The vessel holds at least 0.8 L of drinking water at up to 95 °C in a dispenser, always full and vented, under a head of 0.33 m. Measured from the centre of its floor's underside, a band heater for a 96 mm cylinder clamps it from 12 to 52 mm up, two thermostats sit on its wall at 75 and 110 mm, a flat lid 108 mm across is welded on top with all the upper pipes in it, an 11 mm drain stub is welded into the middle of the floor, and a stand 40 mm wide is welded underneath. A compressor's shell is 68 mm from the axis and needs room for insulation between, the lid may lie up to 150 mm up, and 60,000 are needed a year.

Hot drinking water and welded joints point to stainless steel 304. Drawing the vessel as a cup leaves a single long seam, at the lid.

The heater fixes the diameter at 96 mm. A height of 135 mm then gives 70.6 cm² × 13.4 cm = 0.95 L. Pressure doesn't settle the wall: 0.0033 × 48 / 0.6 is below 0.3 MPa. The 0.6 mm is there for drawing, welding and handling.

The blank is about 250 mm across, 2.6 times the cup's diameter. That is too much for one draw, so the shop draws it three times with an anneal. The floor's edge has a 6 mm radius and the rim 3 mm, to let the sheet flow.

A flange reaching 6 mm out from the wall matches the lid and keeps the seam off the wall. The 11.1 mm drain hole is pierced after drawing, so it stays round.

The model, in OpenSCAD:

```openscad
// Hot tank.

$fn = 180;

TANK_T = 0.6;
HOT_D = 96;
HOT_H = 135;
HOT_RIM = 108;
PIPE_D = 11;

wall = HOT_D / 2;
flange = HOT_H - TANK_T;
eps = 0.1;

// Points of an arc about c, from angle a to angle b
function arc(c, r, a, b, steps = 16) =
    [for (i = [0 : steps])
        let (t = a + (b - a) * i / steps)
        c + r * [cos(t), sin(t)]];

// The outside of the drawn cup from its axis to its rim, then back along the inside
module cup() {
    floor_bend = [wall - 6, 6];
    rim_bend = [wall + 3, flange - 3];

    rotate_extrude()
        polygon(concat(
            [[0, 0]],
            arc(floor_bend, 6, -90, 0),
            arc(rim_bend, 3, 180, 90),
            [[HOT_RIM / 2, flange], [HOT_RIM / 2, HOT_H]],
            arc(rim_bend, 3 + TANK_T, 90, 180),
            arc(floor_bend, 6 - TANK_T, 0, -90),
            [[0, TANK_T]]
        ));
}

difference() {
    cup();

    // Pipe hole in the floor
    translate([0, 0, -eps])
        cylinder(d = PIPE_D + 0.1, h = TANK_T + 2 * eps);
}
```
